Between the 160 x 90 mm end of a beam and a pulley head 110 mm wide and 137 mm high, both standing on the same level, goes a joining plate; 800 a year. From the middle of the beam's underside, the beam has M8 threads at y = ±73, z = 7.5 and 82.5; the head has M8 threads at y = ±41, z = 40 and 82.5, M4 threads at y = ±25, z = 128.5, and 8 mm dowels at y = ±41, z = 61. A 50 mm belt passes at z = 28.8 to 33.3 and 112.7 to 117.2, pulls the head inward with up to 13,600 N and must be threaded by hand, and rubber buffers 15 mm across with 10 mm M4 studs face the beam side at y = ±47, z = 123.5.

The outline is the two neighbours' faces laid over each other, a T. It is milled from 25 mm plate in 6061-T6 to 20 mm, in two set-ups.

The beam's screws lie outside the head's width, so they go in from the head side. Corner reliefs 10 mm deep take their heads. The head's M8 screws go in from the beam side, sunk 8.6 mm, so their 8 mm heads lie below the face. The plate therefore goes onto the head first, then onto the beam.

Two belt slots, 57 x 13 mm with round ends, leave at least 2 mm above and below the belt. The mouths that are hidden in assembly are flared 1.5 mm, so a belt end pushed in blind does not catch.

The dowel holes are 8.05 mm, a slip fit, with a countersink on the head side. The buffer threads are 12 mm deep. Anodised.

The part in FreeCAD (millimetres):

```python
"""Flange plate. It lies on the beam's end at x = 0 and carries the head on its other face."""

import math
import FreeCAD as App
import Part
from FreeCAD import Vector

TAP_DRILL = {4: 3.3, 5: 4.2, 6: 5.0, 8: 6.8}
CLEARANCE = {3: 3.4, 4: 4.5, 5: 5.5, 6: 6.6, 8: 9.0}
COUNTERBORE = {3: 6.0, 4: 7.5, 5: 10.0, 6: 10.5, 8: 14.0}
DRILL_POINT = 140
DRILL_PAST = 3  # a blind hole is drilled so far past its thread
LEAD_IN = 0.5
BEAM_W = 160
BEAM_H = 90
BEAM_R = 2
CHANNEL_Z = (26, 39)
CORNER_Y = 73
CORNER_Z = (7.5, 82.5)
DOWEL_Y = 41
DOWEL_Z = 61
DOWEL_SLIP = 8.05
HEAD_W = 110
HEAD_H = 137
PLATE_T, PLATE_TOP_R, PLATE_NECK_R = 20, 3, 2
BELT_SLOT_L, BELT_SLOT_W = 57, 13
UPPER_SLOT_Z = 115.5
LOWER_SLOT_Z, FLARE = CHANNEL_Z[0] + BELT_SLOT_W / 2, 1.5  # each hidden mouth on the belt's way is flared
RELIEF_R, RELIEF_DEPTH = 7.5, 10
PLATE_SCREW_Z = (40, 82.5)
PLATE_SCREW_SINK = 8.6
TOP_SCREW_Y = 25
TOP_SCREW_Z = 128.5
TOP_SCREW_SINK = 4.2
BUFFER_Y = 47
BUFFER_Z = 123.5
BUFFER_THREAD = 12
SIDES = (-1, 1)
CORNER_SCREWS = [(s * CORNER_Y, z) for s in SIDES for z in CORNER_Z]
DOWELS = [(s * DOWEL_Y, DOWEL_Z) for s in SIDES]
X = Vector(1, 0, 0)


def point_length(diameter, angle=DRILL_POINT):
    return diameter / 2 / math.tan(math.radians(angle / 2))


def blind_hole(diameter, depth, pilot, y, z):
    """A tapped or reamed hole along +x from x = 0, with the rest of its pilot hole and the drill's point."""
    floor = depth + DRILL_PAST
    return [
        Part.makeCylinder(diameter / 2, depth, Vector(0, y, z), X),
        Part.makeCylinder(pilot / 2, floor, Vector(0, y, z), X),
        Part.makeCone(pilot / 2, 0, point_length(pilot), Vector(floor, y, z), X),
    ]


def tapped_hole(size, depth, y, z):
    return blind_hole(size, depth, TAP_DRILL[size], y, z)


def through_hole(diameter, y, z):
    return Part.makeCylinder(diameter / 2, PLATE_T, Vector(0, y, z), X)


def counterbore_hole(size, sink, y, z):
    """A screw's clearance hole with the room for its head at x = 0."""
    return [
        through_hole(CLEARANCE[size], y, z),
        Part.makeCylinder(COUNTERBORE[size] / 2, sink, Vector(0, y, z), X),
    ]


def edges_along_x(shape):
    return [e for e in shape.Edges if e.BoundBox.XLength > 1]


def corner_edges(shape, y, z):
    """The edges along x at both (-y, z) and (y, z)."""
    return [
        e for e in edges_along_x(shape)
        if abs(abs(e.CenterOfMass.y) - y) + abs(e.CenterOfMass.z - z) < 0.1
    ]


def belt_slot(z):
    r = BELT_SLOT_W / 2
    a = BELT_SLOT_L / 2 - r
    p1, p2 = Vector(0, -a, z - r), Vector(0, a, z - r)
    p3, p4 = Vector(0, a, z + r), Vector(0, -a, z + r)
    wire = Part.Wire([
        Part.LineSegment(p1, p2).toShape(),
        Part.Arc(p2, Vector(0, a + r, z), p3).toShape(),
        Part.LineSegment(p3, p4).toShape(),
        Part.Arc(p4, Vector(0, -a - r, z), p1).toShape(),
    ])
    return Part.Face(wire).extrude(Vector(PLATE_T, 0, 0))


def mouth_edges(shape, x, z):
    """The edges of a belt slot's mouth on the face at x."""
    return [
        e for e in shape.Edges
        if abs(e.CenterOfMass.x - x) < 0.01
        and abs(e.CenterOfMass.y) < BELT_SLOT_L / 2
        and abs(e.CenterOfMass.z - z) < BELT_SLOT_W / 2 + 0.1
    ]


PLATE_SCREWS = [(s * DOWEL_Y, z) for s in SIDES for z in PLATE_SCREW_Z]
TOP_SCREWS = [(s * TOP_SCREW_Y, TOP_SCREW_Z) for s in SIDES]
BUFFERS = [(s * BUFFER_Y, BUFFER_Z) for s in SIDES]

beam_part = Part.makeBox(PLATE_T, BEAM_W, BEAM_H, Vector(0, -BEAM_W / 2, 0))
head_part = Part.makeBox(PLATE_T, HEAD_W, HEAD_H, Vector(0, -HEAD_W / 2, 0))
plate = beam_part.fuse(head_part).removeSplitter()
plate = plate.makeFillet(BEAM_R, corner_edges(plate, BEAM_W / 2, 0) + corner_edges(plate, BEAM_W / 2, BEAM_H))
plate = plate.makeFillet(PLATE_TOP_R, corner_edges(plate, HEAD_W / 2, HEAD_H))
plate = plate.makeFillet(PLATE_NECK_R, corner_edges(plate, HEAD_W / 2, BEAM_H))

plate = plate.cut([belt_slot(LOWER_SLOT_Z), belt_slot(UPPER_SLOT_Z)])
plate = plate.makeChamfer(
    FLARE,
    mouth_edges(plate, PLATE_T, LOWER_SLOT_Z)
    + mouth_edges(plate, PLATE_T, UPPER_SLOT_Z)
    + mouth_edges(plate, 0, LOWER_SLOT_Z),
)

# room for the corner screws' heads
reliefs = []
for y, z in CORNER_SCREWS:
    centre_y = y + math.copysign(RELIEF_R, y)
    centre_z = z + math.copysign(RELIEF_R, z - BEAM_H / 2)
    corner = Vector(PLATE_T - RELIEF_DEPTH, centre_y - 2 * RELIEF_R, centre_z - 2 * RELIEF_R)
    relief = Part.makeBox(RELIEF_DEPTH, 4 * RELIEF_R, 4 * RELIEF_R, corner)
    reliefs.append(relief.makeFillet(RELIEF_R, edges_along_x(relief)))
plate = plate.cut(reliefs)

holes = []
for y, z in CORNER_SCREWS:
    holes.append(through_hole(CLEARANCE[8], y, z))
for y, z in PLATE_SCREWS:
    holes += counterbore_hole(8, PLATE_SCREW_SINK, y, z)
for y, z in TOP_SCREWS:
    holes += counterbore_hole(4, TOP_SCREW_SINK, y, z)
for y, z in BUFFERS:
    holes += tapped_hole(4, BUFFER_THREAD, y, z)
for y, z in DOWELS:
    holes.append(through_hole(DOWEL_SLIP, y, z))
    holes.append(Part.makeCone(DOWEL_SLIP / 2, DOWEL_SLIP / 2 + LEAD_IN, LEAD_IN, Vector(PLATE_T - LEAD_IN, y, z), X))
plate = plate.cut(holes)

result = plate.removeSplitter()
Part.show(result)
```
